A vertical ball screw lift in a die bonder needs a part at its top that holds the screw's bearing, the motor and the upper buffer on a flat mounting plate; 24 are needed a year, for a cleanroom. With x upward from the bearing's lower face and z outward from the plate, the screw's axis is at z = 15, the bearing is 17 mm outside and 9 mm wide under an M22 x 1 clamping ring, and a 20 mm coupling fills x = 15 to 42, its clamp screws reached from the side at x = 20 and 37. The plate ends at x = 42 and holds the part with four M4 screws from behind, at x = 4 and 34 and 17 mm to each side of the axis; the motor's 40 mm square flange sits at x = 54 with a 30 mm pilot and two M4 screws on a 46 mm circle at 45°, a 10 mm long buffer with an M4 stud meets the slide at x = -16, z = 36, and the screw thrusts with 400 N, 1200 N at peak.

Bearing and motor must share one axis, so a single aluminium block holds both. Bearing seat, ring thread and motor pilot are all cut from the motor's end in one set-up.

The seat is bored 16.98 mm for a light press on the 17 mm bearing. Below it the hole narrows to 14 mm. That shoulder has π/4 x (17² - 14²) = 73 mm², so 1200 N presses on it with 16 MPa, which aluminium carries easily. Above the thread a 24 mm bore leaves 2 mm round the coupling, and two 10 mm cross holes let a key reach its screws.

The motor's flange reaches 5 mm behind the plate's face, and its lower screw lies 1.3 mm behind it. The block therefore has a lip, 11 mm thick, that drops 7 mm past the plate's end with 1 mm of gap. The block stands 43 mm high to take the buffer's thread at z = 36.

CAD program (build123d, mm):

```python
"""Motor block. The bearing's lower face, x = 0 in the brief, lies at x = 76 here."""

import itertools
import math
from build123d import *

UP = (0, 0, 1)
DOWN = (0, 0, -1)
FRONT = (-1, 0, 0)
REAR = (1, 0, 0)
LEFT = (0, 1, 0)


def pm(half, middle=0):
    return (middle - half, middle + half)


def grid(*values):
    """Every combination of the given x, y and z."""
    return list(itertools.product(*(v if isinstance(v, (tuple, list)) else (v,) for v in values)))


def circle(diameter, count, z, start=0):
    turns = [math.radians(start + k * 360 / count) for k in range(count)]
    return [(diameter / 2 * math.cos(a), diameter / 2 * math.sin(a), z) for a in turns]


def moved(place, points):
    return [tuple((place * Pos(*p)).position) for p in points]


def facing(origin, normal, right):
    return Plane(origin, x_dir=right, z_dir=normal).location


BUFFER_Z = 36
LIFT_SCREW_Z = 15
MOTOR_BLOCK_X, MOTOR_BLOCK_SCREWS = (70, 130), grid((80, 110), pm(17), 0)
LIFT_BEARING = (6, 17, 9)
LIFT_BEARING_X = 76
BEARING_FACE = LIFT_BEARING_X + LIFT_BEARING[2]
RETAINER_THREAD = (22, 1)
RETAINER_BORE_X = (BEARING_FACE - 2, BEARING_FACE + 5)
SERVO_SCREWS = circle(46, 2, 0, 45)  # 40 mm servo flange
SERVO = facing((MOTOR_BLOCK_X[1], 0, LIFT_SCREW_Z), REAR, LEFT)
CUT = Mode.SUBTRACT


def span(size):
    return tuple(sorted(size)) if isinstance(size, tuple) else pm(size / 2)


def sketch_plane(along, at):
    return {"x": (Plane.YZ.offset(at), REAR), "y": (Plane.XZ.offset(-at), LEFT), "z": (Plane.XY.offset(at), UP)}[along]


def draw(sketch, corners):
    """Sketches an outline; a corner's third number is its radius."""
    Polygon(*[c[:2] for c in corners], align=None)
    for c in corners:
        if len(c) > 2 and c[2] > 0:
            fillet(sketch.vertices().sort_by_distance((c[0], c[1], 0))[0], c[2])


def prism(corners, size, along="z", mode=Mode.ADD):
    """Extrudes an outline."""
    start, end = span(size)
    plane, way = sketch_plane(along, start)
    with BuildSketch(plane) as outline:
        draw(outline, corners)
    extrude(outline.sketch, end - start, dir=way, mode=mode)


def bosses(d, points, length, way=UP, mode=Mode.ADD):
    with Locations(*[Plane(p, z_dir=way).location for p in points]):
        Cylinder(d / 2, length, align=(Align.CENTER, Align.CENTER, Align.MIN), mode=mode)


def holes(d, points, depth, way=DOWN):
    bosses(d, points, depth, way, CUT)


start, end = MOTOR_BLOCK_X
centre = [(end, 0, LIFT_SCREW_Z)]
with BuildPart() as part:
    prism([(start, 0), (end - 11, 0), (end - 11, -7), (end, -7), (end, 43), (start, 43)], 44, "y")
    holes(14, centre, end - start, FRONT)
    holes(LIFT_BEARING[1] - 0.02, centre, end - LIFT_BEARING_X, FRONT)
    holes(RETAINER_THREAD[0], centre, end - RETAINER_BORE_X[0], FRONT)
    holes(24, centre, end - RETAINER_BORE_X[1], FRONT)
    holes(30.05, centre, 3, FRONT)
    holes(10, grid((96, 113), -22, LIFT_SCREW_Z + 4), 44, LEFT)  # reach the coupling's screws
    holes(4, moved(SERVO, SERVO_SCREWS), 9.5, FRONT)
    holes(4, MOTOR_BLOCK_SCREWS, 9, UP)
    holes(4, [(start, 0, BUFFER_Z)], 11, REAR)

result = part.part
```
